Between a toy rover's body and its left forearm sits a joint piece that lets the arm swing up and down and the forearm roll. Both must stay where a child leaves them.

- Swing axis: square to the body's side. From the centre plane, the body's socket is 5.4 mm in bore from 14.8 to 12.3 mm, then 4.5 mm to 10.9, and open behind.
- The arm's axis crosses the swing axis 22.6 mm out.
- Forearm, measured along the arm from that crossing: shoulder at 7.0, journal of 4.4 mm down to 3.0, then a slit peg with shank 3.25, gripping land 3.6 and barbs 4.1 that catch at -2.0.
- Upward swing ends at 68 degrees against a fixed round eye, radius 5.6, lying 15 to 18 mm out, 6.5 behind the swing axis and 5.5 below.
- The arm weighs about 1 g, centred 20 mm out.
- Snapped in by hand. Yearly need: 100,000.

Holding the arm takes little: 1 g at 20 mm is 0.2 mNm. The grip has to last, though, so I design for low standing stress in ABS.

The neck is 5.2 mm and runs in the wide part of the body's socket. Its end is slit 2 mm wide and stands 0.2 mm tight in the 4.5 mm throat, with barbs behind to retain it. I carry the slit out to 17.4 mm, 5 mm beyond the throat. The plain prong then bends at about 6 mm from its root. A slit that ended at the throat would be far stiffer. The other prong carries the stop lug, which stiffens it as far as 15.8 mm and leaves about 4.5 mm to bend. The neck has 0.1 mm of room all round, so the peg shifts until both prongs press alike, and they share the 0.2 mm as the cubes of their lengths: 0.14 mm for the plain one, 0.06 mm for the other. Treated as plain beams 1.6 mm thick, they stand at some 22 and 16 MPa. 22 MPa is not low for ABS, and the grip will ease with time. There is room for it: about 4.4 N on each side of the throat, at a friction of 0.3 and a radius of 2.25 mm, holds 6 mNm, some thirty times what the arm needs.

A ball of 5 mm radius joins the two axes and flares into the forearm's socket. That has a guide of 4.5 mm for the journal and a bore of 3.4 mm that squeezes the peg's land by 0.2 mm. It opens behind for the barbs.

A lug 3.8 mm wide beside the neck meets the round eye at 68 degrees.

The model, in FreeCAD:

```python
"""Shoulder left."""

import FreeCAD as App
import Part
from FreeCAD import Vector
from math import cos, radians, sin, tan

WALL = 1.2
PLAY = 0.2  # running fits, on the diameter
PIN_PLAY = 0.15  # running fits that locate a gear or a slit peg, on the diameter
DRAG = 0.2  # slit pegs and clips of the joints that are set by hand, on the diameter
LEAD = 0.3  # lead-in chamfers
BARB = 0.35
SPLIT_SEAT_D, SPLIT_LAND, SPLIT_TIP, SPLIT_BARB_WIDTH = 3.4, 1, 1.3, 1.6
SIDE = 13.5
SIDE_IN = SIDE - WALL
ARM_Y = 22.6
BALL_R = 5
BALL_BACK = 40
STOP_HALF, STOP_REACH, STOP_IN, STOP_OUT = 1.9, BALL_R, 15.8, 18.2  # the stop lug, which lands on the fixed round eye
ARM_SEAT_D, ARM_NECK_D, ARM_SLOT, ARM_SLOT_ROOT = 4.5, 5.2, 2, 17.4  # the plain prong closes 0.14 at 6 from its root, the one with the lug 0.06 at 4.5
ARM_BOSS_IN = 10.9
SOCKET_IN, SOCKET_OUT, JOURNAL_D, JOURNAL_IN, JOURNAL_PLAY = -1.9, 7, 4.4, 3, 0.1


def block(x0, x1, y0, y1, z0, z1):
    return Part.makeBox(x1 - x0, y1 - y0, z1 - z0, Vector(x0, y0, z0))


def turned(profile):
    """A profile of (radius, y) revolved about the y axis."""
    points = [Vector(0, y, r) for r, y in profile]
    face = Part.Face(Part.makePolygon(points + points[:1]))
    return face.revolve(Vector(0, 0, 0), Vector(0, 1, 0), 360)


def boss(d, start, end):
    return turned([(0, start), (d / 2, start), (d / 2, end), (0, end)])


def split_peg(shoulder, catch, seat_d, slot):
    """A slit peg that points along y from its shoulder. Its root runs free; each prong drags on a land and catches behind the socket with a barb."""
    seat, tip = seat_d / 2, catch + SPLIT_TIP
    r, land, barb = seat - PIN_PLAY / 2, seat + DRAG / 2, seat + BARB
    prongs = turned([(0, catch - SPLIT_LAND), (land, catch - SPLIT_LAND), (land, catch), (barb, catch), (barb, catch + 0.3), (r - 0.1, tip), (0, tip)])
    prongs = prongs.common(block(-2 * r, 2 * r, shoulder, tip, -SPLIT_BARB_WIDTH / 2, SPLIT_BARB_WIDTH / 2))
    prongs = prongs.fuse(boss(2 * r, shoulder, catch))
    return prongs.cut(block(-slot / 2, slot / 2, shoulder, tip, -2 * r, 2 * r)).removeSplitter()


def ball_point(angle):
    return Vector(BALL_R * cos(radians(angle)), 0, BALL_R * sin(radians(angle)))


def make_shoulder_left():
    """The origin is where the arm's axis crosses the swing axis, 22.6 from the body's centre plane. z runs along the arm, y toward the body."""
    bore, guide, step = SPLIT_SEAT_D / 2, (JOURNAL_D + JOURNAL_PLAY) / 2, JOURNAL_IN - PLAY
    mouth = guide + (SOCKET_OUT - step) * tan(radians(0.55))
    rear, collar, catch = -BALL_R * sin(radians(BALL_BACK)), ARM_Y - SIDE_IN - 0.1, ARM_Y - ARM_BOSS_IN + 0.1

    ball_start, ball_end = ball_point(-BALL_BACK), ball_point(30)
    ball = Part.Arc(ball_start, ball_point((30 - BALL_BACK) / 2), ball_end)

    # the flare leaves the ball tangentially, so its centre lies on the ball's radius
    flare_end = Vector(mouth + 1.25, 0, BALL_R)
    chord, out = flare_end - ball_end, ball_end * (1 / BALL_R)
    flare_r = chord.dot(chord) / (2 * chord.dot(out))
    centre = ball_end + out * flare_r
    to_middle = (ball_end + flare_end) * 0.5 - centre
    flare = Part.Arc(ball_end, centre + to_middle * (flare_r / to_middle.Length), flare_end)

    rest = [(mouth + 1.1, SOCKET_OUT), (mouth, SOCKET_OUT), (guide, step), (bore + LEAD, step), (bore, step - LEAD), (bore, SOCKET_IN),
            (2.4, SOCKET_IN), (2.5, rear)]
    line = Part.makePolygon([flare_end] + [Vector(x, 0, z) for x, z in rest] + [ball_start])
    profile = Part.Face(Part.Wire([ball.toShape(), flare.toShape()] + line.Edges))
    shoulder = profile.revolve(Vector(0, 0, 0), Vector(0, 0, 1), 360)

    shoulder = shoulder.fuse(boss(ARM_NECK_D, BALL_R - 1.2, collar))
    shoulder = shoulder.fuse(block(0, STOP_REACH, ARM_Y - STOP_OUT, ARM_Y - STOP_IN, -STOP_HALF, STOP_HALF))
    shoulder = shoulder.cut(block(-ARM_SLOT / 2, ARM_SLOT / 2, ARM_Y - ARM_SLOT_ROOT, collar, -ARM_NECK_D, ARM_NECK_D))
    shoulder = shoulder.fuse(split_peg(collar, catch, ARM_SEAT_D, ARM_SLOT))
    return shoulder.removeSplitter()


result = make_shoulder_left()
Part.show(result)
```
